Coil springs press a robot's drive arm to the floor. Each spring end needs a seat that keeps it in place while the arm swings.

- Spring: 25 mm outside, 2.2 mm wire, closed ends, 101 mm free length, 2.2 N/mm.
- The painted arm below and the aluminium plate above are 90.2 mm apart with the arm level. A seat goes on each.
- With the arm level, each spring should push with 30 to 35 N. At full swing it reaches about 66 N.
- The arm tilts between 4.4 degrees down and 6.4 degrees up, so the spring's lower end tilts with it, while the upper end stays level.
- Each face has one M4 thread on the spring's axis.
- The spring must not chafe the paint, and must find its seat when the base is lowered onto it.
- Needed: 600 a year.

Acetal suits a part that a steel spring end rubs on: it is slippery, and it keeps the wire off the paint. The seat is round, so it is turned, drilled and parted from rod in one go.

The flange is 27 mm across, 1 mm beyond the spring all round, and 2 mm thick. Two flanges leave 86.2 mm for the spring, which is a compression of 14.8 mm and a push of 32 N.

Inside the coil there is 25 − 4.4 = 20.6 mm, so the spigot is 20 mm, with 0.3 mm of play on each side. It stands 8 mm above the flange, enough to hold the closed end while the arm tilts. A 2 mm chamfer guides the spring on during assembly and still leaves a 16 mm flat for the screw's head. The 4.5 mm hole runs right through, and one M4 screw holds the seat.

The model, in build123d:

```python
"""Spring seat. Screwed onto the arm or under the aluminium plate; its spigot centres the spring's end."""

from build123d import *

ON_BASE = (Align.CENTER, Align.CENTER, Align.MIN)
CLEAR = {2: 2.4, 3: 3.4, 4: 4.5, 5: 5.5, 6: 6.6}  # clearance holes for screws
SEAT_FLANGE = (27, 2)
SEAT_SPIGOT = (20, 10)
SEAT_LEAD = 2

with BuildPart() as seat:
    for diameter, height in (SEAT_FLANGE, SEAT_SPIGOT):
        Cylinder(diameter / 2, height, align=ON_BASE)
    chamfer(seat.edges().group_by(Axis.Z)[-1], SEAT_LEAD)
    Hole(CLEAR[4] / 2)

result = seat.part
```
